A gloved worker takes this front off an outdoor meter box at every meter change; shut, it also holds the meter in. Datum: meter's centre and the cover's front plane.
- Meter: dome 160 across, 140 long. Its wider rim seats 2 behind the plane and needs 6 to 7 of depth.
- Box: 325.4 wide, front edges 2.2 behind the plane; rain must not enter at the sides.
- Top edge 218.5 up, behind a fixed lip; bottom edge 255 down.
- Two 5 mm side pins, 178 up and 9.5 behind, rest on ledges. The bottom rocks out 7°, then the cover drops and comes forward.
- Fixed ear, 31 × 1.2, through the bottom edge's middle.
- Latch pivot, 5 mm: 32 right, 249 down.
- Optional 22.2 lock: 48 right, 220 down.
- Conduit locknuts, 108 across, on the box's sides: 183 down, 68 behind.
- Sheet forms at most four thicknesses high.
- 2 kg; 20,000 a year.

The meter's rim sets the form. Behind a flat 1.52 mm sheet only 0.5 mm would be left in front of the seat. A ring embossed 6 mm high, just inside the limit of 4 × 1.52 = 6.1 mm, makes that 6.5 mm. Its 167 mm opening leaves 3.5 mm all round the dome and still catches the rim.

The cover is stamped from galvanised steel and powder coated. It weighs about 1.8 kg; 2 mm sheet would pass 2.3 kg.

Side flanges 17 mm deep lap the box by 14.8 mm to shed rain, with 0.8 mm of play a side, and hold the pins. Beside the conduit they are cut back to 13 mm, because the locknut's edge comes within 14 mm of the front. Top and bottom edges stay flat.

A notch of 36 × 3.5 mm passes the ear. The lock's hole is only sheared, 1.2 mm deep. The 0.32 mm left all round keeps it shut: π × 22.2 × 0.32 = 22 mm² of steel, which at 0.8 × 270 MPa holds about 4.8 kN if it is pushed evenly, and far less against a punch at its edge, which breaks it bit by bit. Sheared 0.5 mm deep, it would hold about 15 kN, and a hammer would dent the cover first. The slug stands 1.2 mm proud and stops the opened latch by its grip. The latch's designer is asked to end its swing there, at 52.5° instead of 55°; 20° already clears the ear.

The part in build123d (millimetres):

```python
"""Cover. Its face lies on z = 0."""

from build123d import *

UP = (Align.CENTER, Align.CENTER, Align.MIN)
T, R = 1.52, 1.5  # sheet, inside bend radius
WIDTH, TOP, BOTTOM = 330, 228, -255
FACE = 125  # front of the cover
LIP = 14
TUCK = 4.5
COVER_TOP, COVER_FLANGE = TOP - LIP + TUCK, 17
OPENING, RING_D, RING_H = 167, 178, 6  # passes the meter's dome and traps its rim
LOCK_AT, LOCK_D, LOCK_H = (48, BOTTOM + 35), 22.2, 1.2  # knockout for a 7/8 in barrel lock, sheared nearly through
NOTCH_W, NOTCH_H = 36, 3.5
PIN_Y = 178
PIN_Z = 115.5
PIN_D = 5
KNOCK_Y = -183
KNOCK_Z = 57
LOCKNUT_D = 108  # UL 514B, 3 in conduit: it lies flat on either face of the box's side
LATCH_AT = (32, BOTTOM + 6)
SHOULDER_D = 5


def bent(corners, t=T, r=R):
    """Section of a strip that is bent at the corners of its middle line, to one inside radius or one for each."""
    with BuildSketch() as section:
        with BuildLine():
            FilletPolyline(*corners, radius=[each + t / 2 for each in r] if isinstance(r, list) else r + t / 2)
        trace(line_width=t)
    return section.sketch


def emboss(d, h):
    Cone(d / 2 + h, d / 2, h, align=UP)
    with Locations((0, 0, -T)):
        Cone(d / 2 + h, d / 2, h, align=UP, mode=Mode.SUBTRACT)


def half_shear(d, h, t=T):
    Cylinder(d / 2, h, align=UP)
    with Locations((0, 0, -t)):
        Cylinder(d / 2, h, align=UP, mode=Mode.SUBTRACT)


side = (WIDTH - T) / 2
with BuildPart() as cover:
    with BuildSketch(Plane.XZ.offset(-COVER_TOP)):
        add(bent([(-side, -COVER_FLANGE), (-side, -T / 2), (side, -T / 2), (side, -COVER_FLANGE)]))
    extrude(amount=COVER_TOP - BOTTOM)
    emboss(RING_D, RING_H)
    with Locations(LOCK_AT):
        half_shear(LOCK_D, LOCK_H)
    with BuildSketch():
        Circle(OPENING / 2)
        with Locations((0, BOTTOM)):
            RectangleRounded(NOTCH_W, 2 * NOTCH_H, 0.8)
        with Locations(LATCH_AT):
            Circle(SHOULDER_D / 2 + 0.05)
    extrude(amount=RING_H, both=True, mode=Mode.SUBTRACT)
    with Locations(Pos(0, PIN_Y, PIN_Z - FACE) * Rot(0, 90, 0)):
        Cylinder(PIN_D / 2, WIDTH, mode=Mode.SUBTRACT)
    with BuildSketch(Plane.YZ):  # the flanges clear a locknut on a side knockout
        with Locations((KNOCK_Y, KNOCK_Z - FACE)):
            RectangleRounded(LOCKNUT_D / 2, LOCKNUT_D + 2, 3)
    extrude(amount=WIDTH, both=True, mode=Mode.SUBTRACT)

result = cover.part
```
